We need the rear wall of a welded bridge that carries a router head. The bridge is 1,936 mm long, 320 mm high and 230 mm deep. Its 10 mm front plate and two 8 mm horizontal plates, 212 mm wide, are already set. So are five 6 mm ribs between them, at 0, ±320 and ±640 from the middle, and a 10 mm plate flush with each end; all of these reach back to the wall. The cutting force and the overhanging weight of the head twist the bridge with up to 800 N m.

Datum is the middle of the wall's lower edge; left and right are as seen from the front. These are screwed to the outside:
- cable tray: M6 at ±260 and ±780, 52.5 up
- end covers: M6 at ±935, 200 and 280 up
- circuit board, centred 740 left and 197.5 up: M3 at 150 × 50
- its cover: M4, 188 apart on the same centre
- earth terminal: M6, 885 left and 117.5 up

Dusty air; 12 a year.

This wall closes the box, and that is its main job. Three plates alone make an open channel with a torsion constant of about 0.18×10⁶ mm⁴. Closed, the section has 4 × 68,950² / 125 = 1.5×10⁸ mm⁴, some 800 times as much. No openings are cut in it for that reason.

I use 8 mm mild steel, like the horizontal plates. It is laser-cut to the full 1,936 × 320 mm, so it covers the rear edges of both plates and can be welded along them from outside.

The shear stress is tiny, 800,000 / (2 × 68,950 × 8) = 0.7 MPa. The thickness serves stiffness and threads: 8 mm holds a full M6 thread with no weld nuts. Fourteen of the fifteen holes are drilled and tapped after welding, so weld shrinkage does not shift them. The cover's M4 hole at 646 left comes through only 1 mm beside the rib at 640 left. If that rib stood 1 mm or more further left, it would catch the tap. So I have this one hole drilled and tapped before the wall goes on, and the cover's other hole measured from it after welding. The screw here must go no deeper than the wall's 8 mm, so that it can't meet the rib either.

CAD program (FreeCAD, mm):

```python
"""Bridge back.

The origin is the middle of the inner face, 160 above the brief's datum; x runs to the left, y up and z outward.
Heights in the constants count from the floor, where the wall's lower edge lies at 1682.5; only HOUSING_TAB_Z counts from that edge.
"""

import FreeCAD as App
import Part
from FreeCAD import Vector

DOWN = Vector(0, 0, -1)
SIDES = (-1, 1)
PLATE_T = 20
BED_T = 5
HEIGHT = 1590
BLOCK_H = 42
PAD_STOCK, GRIND = 10, 0.5
PAD_T = PAD_STOCK - GRIND
SEAT_H = BED_T + PAD_T
X_SEAT = HEIGHT + SEAT_H
CARRIAGE_SEAT = 4
CARRIAGE_Z = X_SEAT + BLOCK_H - CARRIAGE_SEAT
CARRIAGE_TOP = CARRIAGE_Z + PLATE_T
SOLE_T = 15
SOLE_Z = CARRIAGE_TOP + BED_T
BRIDGE_L = 1936
BRIDGE_H = 320
SKIN_T = 8
BRIDGE_FOOT = SOLE_Z + SOLE_T
BRIDGE_Z = BRIDGE_FOOT + BRIDGE_H / 2
HOUSING_TAB = 45
HOUSING_TAB_Z = (200, 280)
TRAY_SCREW_PITCH = 520
Y_TRAY_HANG = 38
Y_TRAY_Z = 1697
BOARD_AT = (-740, 1880)
BOARD_SCREWS = (150, 50)
COVER_SCREWS = 188
BRIDGE_EARTH = (-885, 1800)


def row(count, pitch, middle=0):
    return [middle + (k - (count - 1) / 2) * pitch for k in range(count)]


def corners(spans, u=0, v=0):
    return [(a, b) for a in row(2, spans[0], u) for b in row(2, spans[1], v)]


def tapped(size, mouths, along, depth):
    return [Part.makeCylinder(size / 2, depth, mouth, along) for mouth in mouths]


def flat_plate(length, width, thickness, holes):
    plate = Part.makeBox(length, width, thickness, Vector(-length / 2, -width / 2, 0))
    return plate.cut(holes)


TRAY_SCREWS = row(4, TRAY_SCREW_PITCH)


def on_back(points):
    """Places on the bridge's back plate, whose x runs to the left."""
    return [Vector(-x, z - BRIDGE_Z, SKIN_T) for x, z in points]


Y_TRAY_TAPS = tapped(6, on_back((x, Y_TRAY_Z + Y_TRAY_HANG) for x in TRAY_SCREWS), DOWN, SKIN_T)
TAB_SCREW_IN = HOUSING_TAB - 12
TAB_TAPS = tapped(6, on_back((side * (BRIDGE_L / 2 - TAB_SCREW_IN), BRIDGE_FOOT + z) for side in SIDES for z in HOUSING_TAB_Z), DOWN, SKIN_T)
BOARD_TAPS = tapped(3, on_back(corners(BOARD_SCREWS, *BOARD_AT)), DOWN, SKIN_T)
COVER_TAPS = tapped(4, on_back((x, BOARD_AT[1]) for x in row(2, COVER_SCREWS, BOARD_AT[0])), DOWN, SKIN_T)  # the one at 646 is tapped before welding, as a rib stands close beside it
BRIDGE_EARTH_TAP = tapped(6, on_back([BRIDGE_EARTH]), DOWN, SKIN_T)
BRIDGE_BACK_HOLES = Y_TRAY_TAPS + TAB_TAPS + BOARD_TAPS + COVER_TAPS + BRIDGE_EARTH_TAP

result = flat_plate(BRIDGE_L, BRIDGE_H, SKIN_T, BRIDGE_BACK_HOLES)
Part.show(result)
```
